Welding current, gas and wire enter our robot's torch here and go on into its long neck. One per robot, 300 a year. Datum: the face of the insulated collision sensor that carries it.

- Sensor: face 48 mm across, pilot 20 mm wide and 3 high, four M4 threads on a 40 mm circle, and a 4 mm pin hole 19 mm off centre, midway between two of them and on the side away from the inlet.
- Inlet: an M12 copper stud with a 16 mm shoulder and an 18 mm sleeve. It comes from behind at 45°, its axis crosses ours at 45 mm, and its shoulder seats 15 mm from that crossing.
- Neck: a 1:5 cone from 51 to 69 mm, 27 mm across at the outer end. A 3 mm pin at 60 mm, also on the side away from the inlet, sets its angle. An M32 x 1.5 union nut, starting at 59 mm, draws it in. An O-ring, 19 × 2, seals below the cone in a 1.5 mm gap.

It carries 350 A and argon at 0.3 bar, and a 4 mm liner guides the wire.

It is a conductor with three precise joints, so I turn it from free-cutting brass: it carries current well, and its threads and cone come out clean.

A flange of 48 × 7 mm bolts to the sensor with four M4 screws. A recess centres it, and a 4 mm dowel, tight in the block, sets its angle. Above it the body is 32 mm across, the size of the union nut's thread, and ends at 69 mm.

The cone does two jobs: it centres the neck and passes the current. Its contact area is about π × 25 × 18 = 1,400 mm², or 0.25 A/mm². The bore continues 1.5 mm below the neck's end to squeeze the O-ring. A slot, open at the end, lets the neck's pin slide in from the front.

The inlet's hole is drilled at 45° into a 12 mm chamber on the axis, so the wire liner turns by only 45°. A flat counterbore of 19 mm seats the shoulder and leaves room for the sleeve.

The model, in OpenSCAD:

```openscad
// Power block. The sensor's face, the brief's datum, lies at z = 93; z runs toward the neck, and the inlet comes in from -x.

$fn = 96;
eps = 0.01;

LEAD = 0.5;  // lead-in chamfers
TIGHT = 0.02;  // off the seat of a bearing or a dowel
TAP_DRILL = 10.2;  // M12
CLEARANCE = 4.5;  // M4
DRILL_POINT = 140;

PILOT_DEPTH = 4;
MOUNT_D = 48;
MOUNT_FACE = 93;
MOUNT_PILOT = 20;
POWER_D = 32;
POWER_FLANGE = 100;
POWER_TO = 162;
CONE_D = 27;
CONE_FROM = 144;
CONE_TAPER = 0.2;
WAY_D = 12;
MOUNT_BOLTS_D = 40;
MOUNT_DOWEL_D = 4;
MOUNT_DOWEL_AT = 19;
TORCH_RING_GAP = 1.5;
CONE_FLOOR = CONE_FROM - TORCH_RING_GAP;
NECK_PIN_D = 3;
NECK_PIN_AT = 153;
NECK_PIN_TRAVEL = 12;
INLET_ANGLE = 45;
INLET_D = 12;
INLET_PLUG = 16;
INLET_SEAT = 15;
INLET_SLEEVE_D = INLET_PLUG + 2;
INLET_MOUTH = 34;
INLET_THREAD_END = -3.5;
INLET_END = -6.2;

function cone_d(z) = CONE_D + CONE_TAPER * (z - POWER_TO);

module power_block() {
    rotate_extrude()
        polygon([
            [0, MOUNT_FACE],
            [MOUNT_D / 2 - LEAD, MOUNT_FACE],
            [MOUNT_D / 2, MOUNT_FACE + LEAD],
            [MOUNT_D / 2, POWER_FLANGE],
            [POWER_D / 2, POWER_FLANGE],
            [POWER_D / 2, POWER_TO - LEAD],
            [POWER_D / 2 - LEAD, POWER_TO],
            [0, POWER_TO]
        ]);
}

module power_bore() {
    rotate_extrude()
        polygon([
            [0, CONE_FLOOR - 7],
            [WAY_D / 2, CONE_FLOOR - 7],
            [WAY_D / 2, CONE_FLOOR],
            [cone_d(CONE_FLOOR) / 2, CONE_FLOOR],
            [cone_d(POWER_TO + eps) / 2, POWER_TO + eps],
            [0, POWER_TO + eps]
        ]);
}

module power_recess() {
    rotate_extrude()
        polygon([
            [0, MOUNT_FACE - eps],
            [MOUNT_PILOT / 2 + LEAD + eps, MOUNT_FACE - eps],
            [MOUNT_PILOT / 2, MOUNT_FACE + LEAD],
            [MOUNT_PILOT / 2, MOUNT_FACE + PILOT_DEPTH],
            [0, MOUNT_FACE + PILOT_DEPTH]
        ]);
}

module neck_pin_slot() {
    floor_x = CONE_D / 2 - 2;
    hull()
        for (way = [1, -1])
            translate([floor_x, 0, NECK_PIN_AT + 5.5 + way * NECK_PIN_TRAVEL / 2])
                rotate([0, 90, 0])
                    cylinder(d = NECK_PIN_D + TIGHT, h = POWER_D / 2 - floor_x + eps);
}

module mount_holes() {
    depth = POWER_FLANGE + 1 - MOUNT_FACE;
    for (k = [0:3])
        rotate([0, 0, 45 + 90 * k])
            translate([MOUNT_BOLTS_D / 2, 0, MOUNT_FACE - eps])
                cylinder(d = CLEARANCE, h = depth + eps);
    translate([MOUNT_DOWEL_AT, 0, MOUNT_FACE - eps])
        cylinder(d = MOUNT_DOWEL_D - TIGHT, h = depth + eps);
}

// The sleeve's seat, the thread and its tap drill, along the sloping inlet.
module inlet_holes() {
    translate([0, 0, CONE_FROM - 6])
        rotate([0, 180 + INLET_ANGLE, 0])
            rotate_extrude()
                polygon([
                    [0, INLET_END - TAP_DRILL / 2 / tan(DRILL_POINT / 2)],
                    [TAP_DRILL / 2, INLET_END],
                    [TAP_DRILL / 2, INLET_THREAD_END],
                    [INLET_D / 2, INLET_THREAD_END],
                    [INLET_D / 2, INLET_SEAT],
                    [(INLET_SLEEVE_D + 1) / 2, INLET_SEAT],
                    [(INLET_SLEEVE_D + 1) / 2, INLET_MOUTH],
                    [0, INLET_MOUTH]
                ]);
}

difference() {
    power_block();
    power_bore();
    power_recess();
    neck_pin_slot();
    mount_holes();
    inlet_holes();
}
```
